A care robot's tilting display turns on two such pins, alike on both sides, each running in a ball bearing of 12 mm bore and 6 mm width whose inner ring is 15.8 mm across. Measured outward from that ring's inboard face, a damper with a flat 5 mm from the axis sits at 10 to 17.5 mm on one side, and the display's hub, 12 mm bore with a set screw, at 41.5 to 53.5 mm on both; inboard, a motor shaft of 8 mm with a flat ends at −1.5 mm on one side behind a plate at −18.5 mm, while on the other a lead with 6 mm plugs must pass through and a small flag is screwed on with M4, 11.5 mm inboard and 8.5 mm from the axis. With the display at home, the flats of damper and motor shaft, the hubs' set screws and the flag all lie straight below the axis. The peak torque is 5 N m, a hand may push each hub with 50 N, and 600 pins are needed annually.

One pin does both jobs, so only one kind has to be made and stocked. It is turned from C45, drilled through at 6.5 mm for the lead's plugs, and zinc plated.

The inboard head is 19 mm across and reaches to −16 mm, short of the motor's plate. A reamed 8 mm socket, 15.5 mm deep, takes the motor's shaft. An M4 hole at −11.5 mm opens in a flat 8.5 mm from the axis. It holds the shaft's set screw on one side and the flag on the other.

A 15.5 mm shoulder touches only the bearing's inner ring. The 11.98 mm journal runs out to 53.5 mm. From 8.5 mm on it has a flat 5 mm from the axis, which drives the damper and seats the hub's set screw.

A push of 50 N, 39 mm from where this flat begins, gives 2 N m, or about 16 MPa in the hollow journal. The peak torque adds roughly 20 MPa of shear.

CAD program (CadQuery, mm):

```python
"""Display pivot. Hollow: the left one takes the motor's shaft, the right one the display's cable.

z runs outward from the robot's middle; the inboard face of the bearing's inner ring is at z = 95.5."""

import cadquery as cq

PIVOT_D, PIVOT_FLAT, PIVOT_BORE, PIVOT_X = 12, 11, 6.5, (79.5, 95.5, 149)
PIVOT_HEAD, PIVOT_HEAD_FLAT, PIVOT_SHOULDER, PIVOT_SOCKET = 19, 8.5, 15.5, (8, 15.5)
UPRIGHT_X = 97
UPRIGHT_T = 8


def turned(profile):
    """A round piece, from diameters and heights."""
    return cq.Workplane("XZ").polyline([(d / 2, z) for d, z in profile]).close().revolve(360, (0, 0), (0, 1))


TILT_SET_SCREW_D, TILT_SET_SCREW_X = 4, 84
JOURNAL_D = PIVOT_D - 0.02
PIVOT_PROFILE = [(PIVOT_BORE, PIVOT_X[0]), (PIVOT_HEAD - 1, PIVOT_X[0]), (PIVOT_HEAD, PIVOT_X[0] + 0.5), (PIVOT_HEAD, PIVOT_X[1] - 1), (PIVOT_SHOULDER, PIVOT_X[1] - 1), (PIVOT_SHOULDER, PIVOT_X[1]),
                 (JOURNAL_D, PIVOT_X[1]), (JOURNAL_D, PIVOT_X[2] - 1), (PIVOT_D - 1.2, PIVOT_X[2]), (PIVOT_BORE, PIVOT_X[2])]
PIVOT_FLATS = [(PIVOT_HEAD_FLAT, PIVOT_X[0], PIVOT_X[1] - 3), (PIVOT_FLAT - PIVOT_D / 2, UPRIGHT_X + UPRIGHT_T - 1, PIVOT_X[2])]  # from the axis, from and to

d, floor = PIVOT_SOCKET[0], PIVOT_X[0] + PIVOT_SOCKET[1]
socket = turned([(0, PIVOT_X[0]), (d, PIVOT_X[0]), (d, floor), (d - 0.3, floor), (d - 0.3, floor + 1), (0, floor + 1 + 0.3 * (d - 0.3))])  # H7, and its drill
part = turned(PIVOT_PROFILE).cut(socket)

for x, a, b in PIVOT_FLATS:
    part = part.cut(cq.Workplane("XY", origin=(x, 0, a)).box(12 - x, 18, b - a, centered=(False, True, False)))

set_screw = cq.Workplane("YZ", origin=(0, 0, TILT_SET_SCREW_X)).circle(TILT_SET_SCREW_D / 2).extrude(PIVOT_HEAD)

result = part.cut(set_screw)
```
